Between the straight part of a right wing and its tip sits a shell 157.5 mm long, where the wing starts to taper and rise. Distances run outboard from its inboard face and aft from the leading edge there. The inboard neighbour has a NACA 3412 section with a 215 mm chord. The outboard one has a 199 mm chord, with its leading edge 20.7 mm further aft and the section about 11 mm higher. A 6 mm carbon spar passes through, from 98 mm aft to 119 mm aft, and carries 3.6 N m at the inboard face. Dowels of 2 × 20 mm locate the joints, at 40 mm aft inboard and 166 mm aft outboard. An aileron ends at the inboard face, and its 2 mm hinge rod, 175 mm aft, runs 12 mm into this piece and needs a seat. The wing flies in full sun. Yearly need: 60.

One spar crosses this piece alone, so holding it comes first. Its web and six-sided sleeve are 1.6 mm thick, twice the skin's 0.8 mm. Two lighter webs, fore and aft, keep the skin in shape and carry the 6 mm bosses round the dowels. Spar and dowel together fix the angle at which the next piece is glued on.

The first 17.5 mm continue the straight wing. From there the section follows a smooth curve to the smaller outboard chord, so both joints meet their neighbours flush. Each end has a glue flange inside the skin; the upper one rests on a sloping foot that prints without support.

A solid block at the inboard end takes the hinge rod. Only the first 6 mm of its bore are reamed, to 2.03 mm, and the rest is wider, so the rod slides in easily but turns without rattle.

ASA suits the sun, and the piece is printed standing on its inboard end.

CAD program (CadQuery, mm):

```python
"""Right outer wing.

Built as the left one, then mirrored. x runs from the aircraft's middle, so the finished piece has its inboard face at x = -517.5
and its outboard one at x = -675; y runs aft from the leading edge at the inboard face, and z up from the aircraft's belly.
"""

import math
import cadquery as cq

SKIN = 0.8  # two beads; the skin and the two lighter webs
LOADED_WALL = 1.6  # four beads; web and sleeve of the spar
GLUE_PLAY = 0.2  # on the diameter of a carbon tube or rod that is glued or pushed into its seat
SLIDE_PLAY = 0.3  # on the diameter of a tube or rod that slides or turns
EDGE = 1.0  # thickness of trailing edges
DOWEL_D, DOWEL_LONG, DOWEL_BOSS, LEAD_IN = 2, 20, 6, 0.3  # carbon dowels set the segments on each other before they are glued
CHORD, WING_Z, INCIDENCE, CAMBER = 215, 96, 1.5, 3
KINK_X = 535
TIP_X = 675
CAP_ROOM = 903  # the tip is hollow up to here
INNER_X = 386
MID_X = 517.5  # seam at the aileron's outer end, to print without support
WING = [(535, 0, 215, 0, 12), (590, 3, 217, 4.3, 12), (650, 14, 219, 9, 12), (710, 32, 221, 13.7, 12), (770, 55, 223, 18.4, 12), (830, 81, 223.5, 23.8, 12),
        (884, 105, 222, 30, 12), (898, 116, 217, 32.4, 11.7), (907, 130, 205, 34.4, 11), (912.5, 144, 193, 35.8, 9.5), (915, 155, 183, 36.5, 5)]
WING_FLANGE = (2.6, 1.2)  # width and thickness of the glue flange at each segment's outer end
SPAR_D = 6
TIP_SPAR = (440, 88, 97), (816, 137, 119)
OUTER_WEBS = [((510, 39), (910, 136)), ((510, 150), (910, 188))]
WING_DOWELS = [(MID_X, 40, 104), (TIP_X, 165.6, 106.4)]  # on the webs; with the tip spar they set the outer segments' incidence
HINGE_Y = 175
HINGE_ROD_D = 2
HINGE_ROD_LONG = 400
HINGE_ROD_X = 129.5  # the dry rod stands out of the root: it is the incidence pin, and is drawn out there to free the aileron
HINGE_REAM = 2.03
HINGE_LAND = 6


def fair(rows, at):
    """The row at that place, on curves that pass through the given rows and never overshoot them."""
    k = min(max(sum(row[0] <= at for row in rows) - 1, 0), len(rows) - 2)
    step = rows[k + 1][0] - rows[k][0]
    t, out = (at - rows[k][0]) / step, []
    for column in range(1, len(rows[0])):
        rates = [(b[column] - a[column]) / (b[0] - a[0]) for a, b in zip(rows, rows[1:])]
        slopes = [rates[0], *(2 * p * q / (p + q) if p * q > 0 else 0 for p, q in zip(rates, rates[1:])), rates[-1]]
        out.append((1 + 2 * t) * (1 - t) ** 2 * rows[k][column] + t * t * (3 - 2 * t) * rows[k + 1][column]
                   + step * t * (1 - t) * ((1 - t) * slopes[k] - t * slopes[k + 1]))
    return out


def steps(start, end, count):
    return [start + (end - start) * k / count for k in range(count + 1)]


def tan(degrees):
    return math.tan(math.radians(degrees))


def block(x=(-1000, 1000), y=(-1000, 1000), z=(-200, 400)):
    (x0, x1), (y0, y1), (z0, z1) = x, y, z
    return cq.Workplane("XY", origin=(x0, y0, z0)).box(x1 - x0, y1 - y0, z1 - z0, centered=False)


def hex_bar(start, end, flats):
    """Six-sided, with an edge toward the top."""
    way = end - start
    plane = cq.Plane(start, way.cross(cq.Vector(0, 0, 1)).cross(way), way)
    return cq.Workplane(plane).polygon(6, 2 * flats / math.sqrt(3)).extrude(way.Length)


def spindle(centre, way, profile):
    """A round solid about the line through centre, from points (along, radius)."""
    turned = (
        cq.Workplane("XZ")
        .polyline([(radius, along) for along, radius in profile])
        .close()
        .revolve(360, (0, 0, 0), (0, 1, 0))
    )
    plane = cq.Plane(cq.Vector(centre), None, way)
    return cq.Workplane(obj=turned.val().moved(plane.location))


def dowel_bore(centre, way):
    radius, deep = (DOWEL_D + GLUE_PLAY) / 2, DOWEL_LONG / 2 + 0.3
    return spindle(centre, way, [(-deep, 0), (-deep, radius), (-LEAD_IN, radius), (0, radius + LEAD_IN), (LEAD_IN, radius), (deep, radius), (deep, 0)])


def hinge_way(start, way, long, lands):
    """A hinge rod's way: printed wide, but for the lands (mouth and end along it), which are reamed; each mouth has a lead-in."""
    wide, fit = (HINGE_ROD_D + SLIDE_PLAY) / 2, HINGE_REAM / 2
    profile = [(-2, wide), (long, wide)]
    for mouth, end in lands:
        step = math.copysign(LEAD_IN, end - mouth)
        profile += [(mouth - 2 * step, wide), (mouth - step, fit + 2 * LEAD_IN), (mouth + step, fit), (end, fit), (end + step, wide)]
    return spindle(start, way, [(-2, 0), *sorted(profile), (long, 0)])


def web(start, end, thickness=SKIN):
    """An upright wall between two x, y points."""
    start, end = cq.Vector(*start), cq.Vector(*end)
    side = (end - start).normalized().cross(cq.Vector(0, 0, thickness / 2))
    corners = [start + side, end + side, end - side, start - side]
    return cq.Workplane("XY", origin=(0, 0, -50)).polyline([(p.x, p.y) for p in corners]).close().extrude(250)


def depth(u, chord, thick):
    """Half the thickness of a NACA four-digit section at the share u of its chord."""
    full = thick / 100 * chord
    base = 5 * (0.2969 * math.sqrt(u) - 0.126 * u - 0.3516 * u**2 + 0.2843 * u**3 - 0.1036 * u**4)
    return full * base + EDGE / 2 * u


def mean_line(u):
    return CAMBER / 100 * ((0.8 * u - u * u) / 0.16 if u < 0.4 else (0.2 + 0.8 * u - u * u) / 0.36)


def aerofoil(surface, place, inset=0.0, gable=False):
    """The outline of surface(u, side) -> (y, z), laid by place(y, z). With inset: the room inside, whose nose may be a gable."""
    def point(angle, side):
        u = lambda a: (1 - math.cos(a)) / 2
        here = cq.Vector(*surface(u(angle), side))
        if inset:
            along = (cq.Vector(*surface(u(angle + 0.001), side)) - cq.Vector(*surface(u(angle - 0.001), side))).normalized()
            here = here + cq.Vector(along.y, -along.x) * (inset * side)
        return here

    def spline(points):
        return cq.Edge.makeSpline([cq.Vector(*place(p.x, p.y)) for p in points], parameters=list(range(len(points))))

    def line(a, b):
        return cq.Edge.makeLine(cq.Vector(*place(a.x, a.y)), cq.Vector(*place(b.x, b.y)))

    if not inset:
        angles = steps(0, math.pi, 16)
        curve = spline([point(a, 1) for a in reversed(angles)] + [point(a, -1) for a in angles[1:]])
        return cq.Wire.assembleEdges([curve, cq.Edge.makeLine(curve.endPoint(), curve.startPoint())])
    roomy = lambda a: point(a, 1).y - point(a, -1).y > 0.8
    last = next(a for a in steps(3.1, 1, 420) if roomy(a))
    upper, lower = ([point(a, side) for a in steps(0.42 if gable else 0.24, last, 12)] for side in (1, -1))
    apex = (upper[0] + lower[0]) * 0.5 - cq.Vector((0.6 if gable else 0.22) * (upper[0].y - lower[0].y), 0)
    return cq.Wire.assembleEdges(
        [line(apex, upper[0]), spline(upper), line(upper[-1], lower[-1]), spline(lower[::-1]), line(lower[0], apex)]
    )


def wing_surface(x):
    lead, trail, rise, thick = fair(WING, max(x, KINK_X))
    chord = trail - lead
    return lambda u, side: (lead + u * chord, WING_Z + rise - (lead + u * chord) * tan(INCIDENCE) + chord * mean_line(u) + side * depth(u, chord, thick))


def wing_z(y, side=0):
    """Height of the inner wing's upper skin (1), mean line (0) or lower skin (-1)."""
    return wing_surface(0)(y / CHORD, side)[1]


def wing_section(x, inset=0.0, gable=False):
    return aerofoil(wing_surface(x), lambda y, z: (x, y, z), inset, gable)


def straight_wing(x0, x1, inset=0.0):
    return cq.Workplane(obj=cq.Solid.extrudeLinear(wing_section(x0, inset), [], cq.Vector(x1 - x0, 0, 0)))


HINGE_Z = wing_z(HINGE_Y)
TIP_WAY = (cq.Vector(*TIP_SPAR[1]) - cq.Vector(*TIP_SPAR[0])).normalized()
OUTER_LAND = (MID_X, MID_X + HINGE_LAND)


def aileron_hinge(x):
    return cq.Vector(x, HINGE_Y, HINGE_Z)


def tip_spar(x):
    start, end = (cq.Vector(*p) for p in TIP_SPAR)
    return start + (end - start) * ((x - start.x) / (end.x - start.x))


def hinge_bore(*lands):
    return hinge_way(aileron_hinge(HINGE_ROD_X), cq.Vector(1, 0, 0), HINGE_ROD_LONG + 0.3, [[x - HINGE_ROD_X for x in land] for land in lands])


def tip_spar_bore(wall=0.0):
    return hex_bar(tip_spar(INNER_X - 5), tip_spar(TIP_SPAR[1][0] + (3 if wall else 1)), SPAR_D + GLUE_PLAY + 2 * wall)


def tip_spar_web():
    start, end = tip_spar(INNER_X - 4), tip_spar(CAP_ROOM + 5)
    return web((start.x, start.y), (end.x, end.y), LOADED_WALL).union(tip_spar_bore(LOADED_WALL))


def dowel_boss(centre):
    """Round a wing dowel; it grows from a web, and runs out into one."""
    reach, radius = DOWEL_LONG / 2 + 1.5, DOWEL_BOSS / 2
    return spindle(centre, TIP_WAY, [(-reach - 4, 0), (-reach - 4, 0.2), (-reach, radius), (reach, radius), (reach + 4, 0.2), (reach + 4, 0)])


def outer_webs():
    return [*(web(a, b) for a, b in OUTER_WEBS), tip_spar_web()]


def floor_ring(x):
    """A glue flange round the end that stands on the bed."""
    mouth = wing_section(x, 3.2, gable=True).moved(cq.Location(cq.Vector(-3, 0, 0)))
    return block((x - 2, x + 0.9)).cut(cq.Solid.extrudeLinear(mouth, [], cq.Vector(6, 0, 0)))


def top_ring(x):
    """A glue flange round the upper end, carried on a corbel."""
    (wide, thick), foot = WING_FLANGE, x - WING_FLANGE[1] - 1.5 * WING_FLANGE[0]
    mouth = wing_section(x, wide)
    bore = cq.Solid.makeLoft(
        [
            wing_section(foot, SKIN / 2),
            mouth.moved(cq.Location(cq.Vector(-thick, 0, 0))),
            mouth.moved(cq.Location(cq.Vector(3, 0, 0))),
        ],
        True,
    )
    return block((foot + 0.1, x + 2)).cut(bore)


def make_left_outer_wing():
    stations = steps(KINK_X, TIP_X, 4)

    room = straight_wing(MID_X - 1, KINK_X, SKIN).union(
        cq.Workplane(obj=cq.Solid.makeLoft([wing_section(x, SKIN + 0.01 * (x > KINK_X)) for x in [*stations[:-1], TIP_X + 1]]))
    )
    for wall in outer_webs():
        room = room.cut(wall)
    room = room.cut(floor_ring(MID_X)).cut(top_ring(TIP_X))
    for centre in WING_DOWELS:
        room = room.cut(dowel_boss(centre))
    room = room.cut(block((MID_X - 2, KINK_X - 1), (HINGE_Y - 6, HINGE_Y + 3)))  # takes the hinge rod's end

    wing = (
        straight_wing(MID_X, KINK_X)
        .union(cq.Workplane(obj=cq.Solid.makeLoft([wing_section(x) for x in stations])))
        .cut(room)
        .cut(tip_spar_bore())
        .cut(hinge_bore(OUTER_LAND))
    )
    for centre in WING_DOWELS:
        wing = wing.cut(dowel_bore(centre, TIP_WAY))
    return wing


piece = make_left_outer_wing()

result = piece.mirror("YZ")
```
